Three rod eyes on each robot arm swing on spherical roller bearings, and this piece keeps each eye on its pin; that makes 900 a year. The bearing's inner ring, 35 mm in bore, ends level with the pin's end face, which has an M10 thread in its middle; from that face outward, a shaft seal for a 46 mm track fills the eye from 0 to 8 mm, and the eye itself ends at 9 mm, beyond which nothing may stand. The side load is small, about 0.5 kN, the eye rocks slowly, and release spray and dust reach the outside.

The piece has two jobs, holding the bearing ring and giving the seal something to run on, and one turned disc does both. It is 46 mm across, the seal's track, and so overlaps the 35 mm bore by 5.5 mm all round.

At 9 mm thick it ends flush with the eye and reaches through the full width of the seal. A countersunk M10 screw in the middle keeps the head flush too. Its cone goes 5.8 mm deep and leaves 3.2 mm of straight hole beneath.

Mild steel is enough for 0.5 kN, and zinc plating keeps off the spray. The track is not hardened, which the slow rocking allows. The inner edge has a 0.5 mm chamfer. On the outer edge that would be too small for the lip to slide on unhurt: the seal goes in last, over this edge, which would still be 45 mm across where a lip for a 46 mm track needs a lead from about 42.5 mm. So the outer edge has a smooth cone at 25 degrees to the axis, from 46 down to 42.5 mm over a length of 3.8 mm; with the inner edge's chamfer this leaves 4.7 mm of track, from 0.5 to 5.2 mm off the pin's end face, and the lip runs at about 2.5 mm.

The part in CadQuery (millimetres):

```python
"""Pin washer. Its z runs along the pin from the middle of the eye: the pin's end face lies at z = -12, and outward is -z, to the eye's end at -21."""

import cadquery as cq

SCREW = 10  # countersunk for that screw
CLEAR = 11
EDGE = 0.5
EYE_THICK = 42
PIN_NECK = 46
LEAD_D, LEAD_LONG = 42.5, 3.8  # a smooth cone on the outer edge, 25 degrees to the axis, leads the seal's lip onto its track
PIN_END = -12

result = (
    cq.Workplane("XZ")
    .polyline([
        (0, -EYE_THICK / 2),
        (LEAD_D / 2, -EYE_THICK / 2),
        (PIN_NECK / 2, LEAD_LONG - EYE_THICK / 2),
        (PIN_NECK / 2, PIN_END - EDGE),
        (PIN_NECK / 2 - EDGE, PIN_END),
        (0, PIN_END),
    ])
    .close()
    .revolve(360, (0, 0, 0), (0, 1, 0))
    .faces("<Z")
    .workplane(origin=(0, 0, 0))
    .cskHole(CLEAR, 2 * 1.13 * SCREW, 90)
)
```
